Guide rollers on both sides of a rail steer a vehicle's wheel. Each needs a pin that holds it and lets a fitter take up wear.

Datum: the underside of the carrying plate and the axis of its hole.
- Plate: steel, 15 mm thick, hole 14 mm reamed. Above it, the nearest wall is 16 mm from the hole's axis.
- Roller: 75 mm in diameter, 25 wide, on a ball bearing 20 × 47 × 14 whose inner ring stands still. Its middle lies 20.5 mm below the plate.
- The roller's axis must shift at least 1 mm toward or away from the rail, steplessly, and stay put.
- Setting is done from below, with ordinary tools. Nothing may stick out under the roller.
- Side load at the roller: 515 N.
- 3,200 a year.

Turning an eccentric is the simplest stepless adjustment, so the shank stands 1.5 mm off the roller's axis. That moves the roller up to 1.5 mm either way. I turn the pin from C45: the journal first, then the shank in jaws bored off centre, and zinc-plate it.

The journal is 19.98 mm with a circlip groove below the bearing. A 28 mm collar spaces the roller from the plate. A 10 mm hexagon socket in the lower end sets the pin and holds it while an M12 lock nut is tightened on top. The end stays 1 mm inside the roller's face.

Bending at the plate is 515 × 20.5 = 10.6 N m, or 40 MPa on the 13.96 mm shank. The thread relief, 9.4 mm, limits the nut: 25 N m pulls about 10 kN, or 150 MPa. The full torque of an M12 screw would overload it.

CAD program (build123d, mm):

```python
"""Eccentric pin.

The plate's underside lies at z = 205. The roller's axis is x = y = 0; the hole's axis stands at y = 1.5.
"""

import math
from build123d import *

ROLLER_Z = 184.5
ECCENTRIC = 1.5
ROLLER_BAR_Z = (205, 220)
PIN_KEY_FIT, PIN_KEY_DEEP, PIN_PILOT, PIN_PILOT_DEEP = 10.1, 10, 10.2, 13  # a 10 mm hexagon key from below sets the eccentric, and holds it against its nut


def outline(*corners):
    """A face through corners (u, v) or (u, v, radius)."""
    points, ends = [Vector(c[0], c[1]) for c in corners], []
    for k, (corner, p) in enumerate(zip(corners, points)):
        a, b = (points[k - 1] - p).normalized(), (points[(k + 1) % len(points)] - p).normalized()
        r, half = corner[2] if len(corner) > 2 else 0, math.radians(a.get_angle(b)) / 2
        ends.append((p + a * r / math.tan(half), p + (a + b).normalized() * (r / math.sin(half) - r), p + b * r / math.tan(half)) if r else (p,))
    edges = []
    for this, following in zip(ends, ends[1:] + ends[:1]):
        if len(this) == 3:
            edges.append(Edge.make_three_point_arc(*this))
        if (following[0] - this[-1]).length > 1e-6:
            edges.append(Edge.make_line(this[-1], following[0]))
    face = Face(Wire(edges))
    return face if face.normal_at().Z > 0 else -face


def across(axis, a, b):
    """The sketch plane from which an extrusion of b - a fills a to b along the axis."""
    return {"X": Plane.YZ.offset(a), "Y": Plane.XZ.offset(-b), "Z": Plane.XY.offset(a)}[axis]


def prism(axis, a, b, face, mode=Mode.ADD):
    plane = across(axis, a, b)
    extrude(plane * face, amount=b - a, dir=plane.z_dir, mode=mode)


def hexagon(flats):
    return outline(*[(flats / math.sqrt(3) * math.cos(k * math.pi / 3), flats / math.sqrt(3) * math.sin(k * math.pi / 3)) for k in range(6)])


def spin(*profile, mode=Mode.ADD):
    """Revolves a profile of (radius, z) about Z."""
    revolve(Plane.XZ * outline(*profile), Axis.Z, mode=mode)


def groove(r, groove_d, z0, z1):
    return [(r, z0), (groove_d / 2, z0), (groove_d / 2, z1), (r, z1)]


JOURNAL, JOURNAL_R, SMALL_GROOVE = (ROLLER_Z - 7, ROLLER_Z + 7), 9.99, (19, 1.3)  # 20 g6 for a 6204 whose inner ring stands; groove for DIN 471 20 x 1.2
PIN_RELIEF, PIN_TOP = (213.5, 217.5), 239
PIN_JOURNAL = [(0, 173), (9.5, 173), (JOURNAL_R, 173.5), *groove(JOURNAL_R, SMALL_GROOVE[0], JOURNAL[0] - SMALL_GROOVE[1], JOURNAL[0]), (JOURNAL_R, JOURNAL[1]), (14, JOURNAL[1]),
               (14, ROLLER_BAR_Z[0]), (0, ROLLER_BAR_Z[0])]
PIN_SHANK = [(0, ROLLER_BAR_Z[0]), (6.98, ROLLER_BAR_Z[0]), (6.98, PIN_RELIEF[0] - 0.5), (6.5, PIN_RELIEF[0]), (4.7, PIN_RELIEF[0]), (4.7, PIN_RELIEF[1]), (6, PIN_RELIEF[1]),
             (6, PIN_TOP - 1.2), (4.8, PIN_TOP), (0, PIN_TOP)]
PIN_END, PIN_MOUTH, PIN_POINT = PIN_JOURNAL[0][1], 12, PIN_PILOT_DEEP + PIN_PILOT / 2 * math.tan(math.radians(20))

with BuildPart() as pin:
    spin(*PIN_JOURNAL)
    revolve(Pos(0, ECCENTRIC) * (Plane.XZ * outline(*PIN_SHANK)), Axis((0, ECCENTRIC, 0), (0, 0, 1)))
    pilot = [(0, 0), (PIN_MOUTH / 2, 0), (PIN_PILOT / 2, (PIN_MOUTH - PIN_PILOT) / 2), (PIN_PILOT / 2, PIN_PILOT_DEEP), (0, PIN_POINT)]
    spin(*[(r, PIN_END + z) for r, z in pilot], mode=Mode.SUBTRACT)
    prism("Z", PIN_END, PIN_END + PIN_KEY_DEEP, hexagon(PIN_KEY_FIT), Mode.SUBTRACT)

result = pin.part
```
